We need the main beam of a crane-hung vacuum lifter, 300 a year, for indoor use. It carries four sliding arms and also stores the vacuum: at least 8 litres at 85 kPa below atmosphere.

Measure x from mid-length. Two lifting feet, each 100 mm long, hold the beam at x = ±255. Feet and arm sleeves are square inside, 82 mm with 2 mm corner radii, and the sleeves must slide by hand. Each arm pulls down 1,960 N. At worst, two arms on one side stand at 933 and 817 mm.

Plates 5 mm thick will close the bore, with outer faces at x = ±950. Port bosses with 19.7 mm spigots enter the back at mid-height at x = -90, -45 and 0, and the underside at x = 0 as a drain. M8 screws in the back, at mid-height and x = ±965, stop the arms. Keep the length under 2200 mm.

The beam has to be a slide, a girder and an airtight tank at once, and a square tube is all three. I take S235, which welds well, as 80 x 80 x 5 stock, sawn to 1990 mm and drilled. In the 82 mm sleeves it has 1 mm of play a side, enough to slide on an unmachined, painted surface.

At worst the moment at a foot is 1,960 x (0.678 + 0.562) = 2.43 kN m. That gives 73 MPa in the full section and about 88 MPa at the drain hole, so even twice the load stays below the yield of 235 MPa.

Between the closing plates the bore holds 70 x 70 x 1890 mm, or 9.3 litres. The four boss holes are 20 mm, an easy fit for the spigots before welding. The 9 mm holes for the stop screws lie outside the closing plates, so they can't leak. The length leaves 25 mm of tube beyond them.

CAD program (CadQuery, mm):

```python
"""Beam."""

import cadquery as cq

M8_CLEAR = 9
BEAM = 80
BEAM_L = 1990
BEAM_R = 8
BEAM_WALL = 5
PORT_X = {"switch": -90, "filter": -45, "pump": 0}  # ports in the beam's back
BOSS_HOLE = 20
BEAM_STOP_X = 965  # M8 end stops in the beam's back, each with a lock nut inside

beam = (
    cq.Workplane("XY")
    .box(BEAM_L, BEAM, BEAM)
    .edges("|X")
    .fillet(BEAM_R)
    .faces("<X or >X")
    .shell(-BEAM_WALL)
)
ports = (
    cq.Workplane("XZ")
    .pushPoints([(x, 0) for x in PORT_X.values()])
    .circle(BOSS_HOLE / 2)
    .extrude(-BEAM)
)
stops = (
    cq.Workplane("XZ")
    .pushPoints([(-BEAM_STOP_X, 0), (BEAM_STOP_X, 0)])
    .circle(M8_CLEAR / 2)
    .extrude(-BEAM)
)
drain = cq.Workplane("XY").circle(BOSS_HOLE / 2).extrude(-BEAM)

result = beam.cut(ports).cut(stops).cut(drain)
```
